This part carries a driven truck wheel and takes the gearbox's torque to it. All distances run inboard from the wheel's mounting face.

- Wheel: 110 mm centre bore; five M14 x 1.5 studs on a 160 mm circle, screwed in 18 mm.
- Seal sleeve: 66 mm bore, from 19 to 34.5 mm.
- Tapered bearings: 55 mm bore from 35 to 58 mm, 50 mm bore from 78 to 98 mm. An M50 x 1.5 lock nut and a tab washer with a 6 mm tongue follow.
- Planet carrier: inner spline of module 1.5, 30 teeth, 20°. It stops on a shoulder at 111 mm.
- Thrust bush: 18 mm body, 10 mm long, in the inboard end at 144 mm.
- The fixed bearing nose ends at 22 mm (118 mm across) and 32 mm (161 mm across), and widens inboard to 162 mm across at 35 mm.
- Loads: 10 kN over the mounting face, 5 kN sideways at 200 mm radius, 1,010 N m.
- Road spray and washing. 400 a year.

Bending peaks at the outer bearing's shoulder: 10 kN × 0.035 m + 5 kN × 0.2 m = 1,350 N m, or 83 MPa on 55 mm. A joint between flange and shaft would fall right there, so both are one forging of 42CrMo4, quenched and tempered to 30 HRC before machining. The shoulder gets a ground 1.5 mm fillet, the largest that the bearing clears.

The stud holes are blind, so no water comes through them. The flange's outside tapers from 190 mm to 173 mm and still leaves over 4 mm beside the threads. Its skirt reaches over the fixed nose with about 1.5 mm of gap, which keeps direct spray off the seal.

The spline is hobbed, and a 41 mm neck behind it lets the hob run out. The neck sees 75 MPa of shear at 1,010 N m. A slot for the washer's tongue runs in from the shaft's end. A dish in the front face takes out weight.

The model, in FreeCAD:

```python
"""Wheel hub.

The model's Z starts at the shaft's inboard end and points to the wheel, with the mounting face at z = 144.
Names that end in _Z are stations along the whole drive, where that face is at 537.
"""

import math
import FreeCAD as App
import Part
from FreeCAD import Vector

NOSE_Z = 426
WHEEL_Z = 537
CARRIER2_Z = 391
SEAT = 0.016
SHRINK = 0.09
LEAD = 0.5  # lead-in chamfer
PITCH = {4: 0.7, 5: 0.8, 6: 1, 8: 1.25, 10: 1.5, 12: 1.75}
DRILL_POINT, JIG_POINT = 140, 118  # carbide drills on the mill, twist drills on the drill press
NOSE_TIP = (80.5, 79)
NOSE_BOSS_R = 59
INNER_TAPER, INNER_TAPER_Z = (25, 40, 20, 15.5), 439  # 32010: bore radius, outer radius, width, cup width
OUTER_TAPER, OUTER_TAPER_Z = (27.5, 45, 23, 17.5), 479  # 32011
SLEEVE_IN_R = 33
WEB_FILLET = 2.3
NUT_R = 35
TONGUE_SLOT, THREAD_RELIEF = (6.4, 22.2), (23.8, 4)  # width, floor radius; floor radius, length
HUB_FILLET = 1.5  # the largest that the outer cone clears
SKIRT_Z, SKIRT_R, SKIRT_IN_R, HUB_R, HUB_RIM = 502, 86.5, 82.5, 95, 10
HUB_WEB, WHEEL_PILOT_R, WHEEL_PILOT_L = 19, 55, 6  # wheel face 5 x 160 with a 110 mm centre
DISH_R, DISH_FLOOR_R, DISH_DEPTH = 47, 20, 14
STUD_R = 80
STUDS = range(-25, 335, 72)
STUD_D = 14
STUD_PITCH = 1.5
STUD_IN = 18
OUTPUT_SPLINE = (1.5, 30)
PRESSURE_ANGLE, BACKLASH = 20, 0.08  # off each tooth's thickness, as play for the carrier's spline
SECOND = dict(z=CARRIER2_Z, angles=(60, 180, 300), face=30, plate=22, pin=12.5, seat=11, head=18, bore=16, needle=26, washer=21)
CARRIER_HUB_L = 13
THRUST_T = 2
THRUST_BODY_R = 9
POCKET_DEPTH = 12
OUTPUT_NECK_R = 20.5
HUB_Z = CARRIER2_Z + THRUST_T
HUB_L = WHEEL_Z - HUB_Z
UP = Vector(0, 0, 1)


def polar(radius, angle):
    return radius * math.cos(math.radians(angle)), radius * math.sin(math.radians(angle))


def around(radius, angles, z=0):
    """Places on a circle; their Z points to the wheel."""
    return [App.Placement(Vector(*polar(radius, a), z), App.Rotation(UP, a)) for a in angles]


def section(corners):
    """Half section of a round piece; a corner's third number rounds it."""
    points = [Vector(c[0], 0, c[1]) for c in corners]
    starts, ends, arcs = [], [], []
    for i, (c, p) in enumerate(zip(corners, points)):
        if len(c) == 3:
            back = (points[i - 1] - p).normalize()
            ahead = (points[(i + 1) % len(points)] - p).normalize()
            half = back.getAngle(ahead) / 2
            reach = c[2] / math.tan(half)
            middle = p + (back + ahead).normalize() * (c[2] / math.sin(half) - c[2])
            starts.append(p + back * reach)
            ends.append(p + ahead * reach)
            arcs.append(Part.Arc(starts[-1], middle, ends[-1]).toShape())
        else:
            starts.append(p)
            ends.append(p)
            arcs.append(None)
    edges = []
    for arc, end, following in zip(arcs, ends, starts[1:] + starts[:1]):
        if arc:
            edges.append(arc)
        edges.append(Part.LineSegment(end, following).toShape())
    return Part.Face(Part.Wire(edges))


def revolved(profile):
    return profile.revolve(Vector(0, 0, 0), UP, 360)


def land(radius, z0, z1, start=LEAD, end=LEAD):
    """A diameter from z0 to z1 with its chamfers; negative chamfers open a bore."""
    first = [(radius - start, z0), (radius, z0 + abs(start))] if start else [(radius, z0)]
    last = [(radius, z1 - abs(end)), (radius - end, z1)] if end else [(radius, z1)]
    return first + last


def bore(radius, z0, z1, start=LEAD, end=LEAD):
    return land(radius, z0, z1, -start, -end)


def turned(outside):
    """Half section between the axis and an outer profile, listed toward the wheel."""
    return section(outside + [(0, outside[-1][1]), (0, outside[0][1])])


def relief(floor, z0, z1):
    """Half section of a groove with round corners in the hub's shaft."""
    return section([(floor, z0, HUB_FILLET), (NUT_R, z0), (NUT_R, z1), (floor, z1, HUB_FILLET)])


def moved(profile, by):
    return [(c[0], c[1] + by, *c[2:]) for c in profile]


def tap_drill(size, pitch=None):
    return round(size - (pitch or PITCH[size]) + 0.01, 1)


def drilled(diameter, depth, thread=0, thread_depth=0, tip=DRILL_POINT):
    """The room of a drilled hole with its point, and of its thread, down from z = 0."""
    r = diameter / 2
    mouth = [(thread / 2, 0), (thread / 2, -thread_depth), (r, -thread_depth)] if thread else [(r, 0)]
    return revolved(section([(0, 0), *mouth, (r, -depth), (0, -depth - r / math.tan(math.radians(tip / 2)))]))


def tip_radius(gear):
    return gear[0] * (gear[1] / 2 + 1)


def flank(gear, low, high, thicker):
    """(radius, half angle of the tooth) along an involute flank."""
    module, teeth = gear
    pressure = math.radians(PRESSURE_ANGLE)
    base = module * teeth / 2 * math.cos(pressure)
    points = []
    for step in range(6):
        r = low + (high - low) * step / 5
        roll = math.acos(min(base / r, 1))
        half = (math.pi / 2 + thicker / module) / teeth + math.tan(pressure) - pressure - math.tan(roll) + roll
        points.append((r, math.degrees(half)))
    return points


def spline(points):
    curve = Part.BSplineCurve()
    curve.interpolate(points)
    return curve.toShape()


def tooth_gaps(gear, z):
    """The gaps of a hobbed wheel that has a tooth on X."""
    module, teeth = gear
    root, half = module * (teeth / 2 - 1.25), 180 / teeth
    side = flank(gear, root + 0.5 * module, tip_radius(gear) + 0.15 * module, -BACKLASH)
    left = [Vector(*polar(r, half - a), z) for r, a in side]
    right = [Vector(*polar(r, a - half), z) for r, a in side]
    gap = Part.Face(Part.Wire([
        spline(left),
        Part.LineSegment(left[-1], right[-1]).toShape(),
        spline(right),
        Part.Arc(right[0], Vector(root, 0, z), left[0]).toShape(),
    ]))
    return [gap.rotated(Vector(0, 0, 0), UP, half + 360 / teeth * i) for i in range(teeth)]


STUD_HOLE = (tap_drill(STUD_D, STUD_PITCH), STUD_IN + 5, STUD_D, STUD_IN + 2.5)
NECK_Z = CARRIER2_Z + SECOND["plate"]
THREAD_Z, THREAD_END_Z, HUB_SHOULDER_Z = NECK_Z + CARRIER_HUB_L, INNER_TAPER_Z + 0.5, OUTER_TAPER_Z + OUTER_TAPER[2]
HUB_SHAFT = moved(land(tip_radius(OUTPUT_SPLINE), HUB_Z, THREAD_Z, end=0)
                  + land(INNER_TAPER[0], THREAD_Z + 1, THREAD_END_Z + 1, 0, 0)
                  + land(INNER_TAPER[0] + SEAT / 2, THREAD_END_Z + 3, INNER_TAPER_Z + INNER_TAPER[2] + 3, 0, 0)
                  + land(OUTER_TAPER[0] - 1, INNER_TAPER_Z + INNER_TAPER[2] + 6, OUTER_TAPER_Z - 3, 0, 0)
                  + [(OUTER_TAPER[0] + SEAT / 2, OUTER_TAPER_Z - 1), (OUTER_TAPER[0] + SEAT / 2, HUB_SHOULDER_Z, HUB_FILLET)]
                  + [(SLEEVE_IN_R - LEAD, HUB_SHOULDER_Z), (SLEEVE_IN_R + SHRINK / 2, HUB_SHOULDER_Z + LEAD),
                     (SLEEVE_IN_R + SHRINK / 2, WHEEL_Z - HUB_WEB, WEB_FILLET)], -HUB_Z)
HUB_RELIEFS = [(OUTPUT_NECK_R, NECK_Z - HUB_FILLET - HUB_Z, THREAD_Z - HUB_Z),
               (THREAD_RELIEF[0], THREAD_END_Z - HUB_Z, THREAD_END_Z + THREAD_RELIEF[1] - HUB_Z)]
TONGUE_SLOT_L = THREAD_END_Z - HUB_Z  # from the shaft's end, over one tooth of the spline
SKIRT_FLOOR_Z = NOSE_Z + NOSE_TIP[1] + 2
HUB_RECESS = moved([(NOSE_BOSS_R + 3, WHEEL_Z - HUB_WEB), (NOSE_BOSS_R + 3, SKIRT_FLOOR_Z + 5), (NOSE_BOSS_R + 8, SKIRT_FLOOR_Z),
                    (SKIRT_IN_R, SKIRT_FLOOR_Z), (SKIRT_IN_R, SKIRT_Z)], -HUB_Z)
HUB_OUT = moved([(SKIRT_R - LEAD, SKIRT_Z), (SKIRT_R, SKIRT_Z + LEAD), *land(HUB_R, WHEEL_Z - HUB_RIM, WHEEL_Z, 0, 1.5),
                 *land(WHEEL_PILOT_R - 0.1, WHEEL_Z, WHEEL_Z + WHEEL_PILOT_L, 0, 1)], -HUB_Z)
HUB_DISH = moved([(DISH_FLOOR_R, -DISH_DEPTH, 10), (DISH_R, 0)], HUB_L + WHEEL_PILOT_L)
BUSH_POCKET = bore(THRUST_BODY_R, 0, POCKET_DEPTH, end=0)

hub = revolved(turned(HUB_SHAFT + HUB_RECESS + HUB_OUT))
hub = hub.cut(revolved(turned(BUSH_POCKET)))
hub = hub.cut(revolved(turned(HUB_DISH)))
for floor, z0, z1 in HUB_RELIEFS:
    hub = hub.cut(revolved(relief(floor, z0, z1)))

slot_r, slot_x = TONGUE_SLOT[0] / 2, TONGUE_SLOT[1]
slot_left, slot_right = Vector(slot_x, slot_r, TONGUE_SLOT_L), Vector(slot_x, -slot_r, TONGUE_SLOT_L)
slot = Part.Wire([
    Part.Arc(slot_left, Vector(slot_x, 0, TONGUE_SLOT_L + slot_r), slot_right).toShape(),
    Part.makePolygon([slot_right, Vector(slot_x, -slot_r, -slot_r), Vector(slot_x, slot_r, -slot_r), slot_left]),
])
hub = hub.cut(Part.Face(slot).extrude(Vector(NUT_R - slot_x, 0, 0)))

hub = hub.cut([gap.extrude(UP * (NECK_Z - HUB_Z)) for gap in tooth_gaps(OUTPUT_SPLINE, 0)])

stud_hole = drilled(*STUD_HOLE, tip=JIG_POINT)
hub = hub.cut([stud_hole.transformed(place.toMatrix()) for place in around(STUD_R, STUDS, HUB_L)])

result = hub.removeSplitter()
Part.show(result)
```
